Between a toy's crown gear and its wheel axle, this intermediate gear must give 13.7:1 overall. It runs free on a fixed 2 mm steel pin. Measured along the pin from the gearbox's mid-plane, faces at 1.5 and 11.4 mm confine it. An acetal pinion of ten teeth, shifted +0.3, drives it from 12.1 mm away, between 1.6 and 4.3 mm. It drives a 36-tooth acetal gear, shifted -0.3, on an axle 11.6 mm away, between 9.0 and 11.2 mm; that gear's hub, 5.3 mm across, begins at 4.5 mm, and below it the axle is a bare 2 mm. All teeth are module 0.5, 20 degrees. It turns at about 790 rpm, and a stalled drive puts 9.8 N on its output teeth. It runs greased; 200,000 a year are needed.

The 36-tooth output gear takes 3.6:1 from a ten-tooth pinion, which leaves 3.8:1 for the input and so 38 teeth. Moulding wheel and pinion as one piece puts no joint in the torque path. Nylon is chosen because both mates are acetal, and unlike plastics wear each other less.

The wheel is 19.7 mm across. With the axle 11.6 mm away it passes the bare steel by 0.75 mm but would hit the hub, so it sits at the inner end, from 1.6 to 3.8 mm, and ends 0.7 mm short of the hub.

The pinion fills the rest, out to 11.2 mm. Only its last 2.2 mm mesh; the remainder serves as the spacer. Its teeth are shifted +0.3 to thicken their roots.

The bore is 2.15 mm between its lead-ins, each 0.3 mm long, so the gear is guided over 9.0 mm and cannot tilt much. It has 0.3 mm of end play.

CAD program (FreeCAD, mm):

```python
"""Cluster gear."""

import math
import FreeCAD as App
import Part
from FreeCAD import Vector

MODULE = 0.5
PRESSURE = math.radians(20)
BACKLASH = 0.06
PINION = (10, 0.3)
CLUSTER = (38, -0.3)
PIN_D = 2
GEAR_W = 2.2
GEAR_X = (1.6, 11.2)


def polar(r, degrees):
    return Vector(r * math.cos(math.radians(degrees)), r * math.sin(math.radians(degrees)), 0)


def base_radius(gear):
    return MODULE * gear[0] / 2 * math.cos(PRESSURE)


def half_tooth(gear, radius):
    """Half the angle that an involute tooth takes up at that radius."""
    involute = lambda angle: math.tan(angle) - angle
    teeth, shift = gear
    return (math.pi / 2 + 2 * shift * math.tan(PRESSURE) - BACKLASH / MODULE) / teeth + involute(PRESSURE) - involute(math.acos(min(base_radius(gear) / radius, 1)))


def tip_radius(gear):
    return MODULE * (gear[0] / 2 + gear[1] + (0.9 if gear == PINION else 1))


def teeth(gear):
    """The outline of a spur gear, with a tooth on its x axis."""
    tip, root = tip_radius(gear), MODULE * (gear[0] / 2 + gear[1] - 1.25)
    start = max(base_radius(gear), root)
    middle = 0.55 * start + 0.45 * tip
    pitch = 360 / gear[0]
    # below the flanks, the sides of a tooth run parallel down to the root circle
    foot = math.degrees(math.asin(start * math.sin(half_tooth(gear, start)) / root))
    edges = []
    for i in range(gear[0]):
        turn = i * pitch
        flank = lambda radius, way: polar(radius, turn + way * math.degrees(half_tooth(gear, radius)))
        edges += [
            Part.LineSegment(polar(root, turn - foot), flank(start, -1)).toShape(),
            Part.Arc(flank(start, -1), flank(middle, -1), flank(tip, -1)).toShape(),
            Part.Arc(flank(tip, -1), polar(tip, turn), flank(tip, 1)).toShape(),
            Part.Arc(flank(tip, 1), flank(middle, 1), flank(start, 1)).toShape(),
            Part.LineSegment(flank(start, 1), polar(root, turn + foot)).toShape(),
            Part.Arc(polar(root, turn + foot), polar(root, turn + pitch / 2), polar(root, turn + pitch - foot)).toShape(),
        ]
    return Part.Face(Part.Wire(edges))


def spur(gear, z0, z1):
    return teeth(gear).translated(Vector(0, 0, z0)).extrude(Vector(0, 0, z1 - z0))


def bore(z0, z1, d=PIN_D + 0.15):
    """A bore with a lead-in at each end."""
    points = [(0, z0), (d / 2 + 0.2, z0), (d / 2, z0 + 0.3), (d / 2, z1 - 0.3), (d / 2 + 0.2, z1), (0, z1), (0, z0)]
    section = Part.Face(Part.makePolygon([Vector(x, 0, z) for x, z in points]))
    return section.revolve(Vector(0, 0, 0), Vector(0, 0, 1), 360)


part = spur(CLUSTER, GEAR_X[0], GEAR_X[0] + GEAR_W)
part = part.fuse(spur(PINION, GEAR_X[0] + GEAR_W, GEAR_X[1])).removeSplitter()
part = part.cut(bore(*GEAR_X))

result = part
Part.show(result)
```
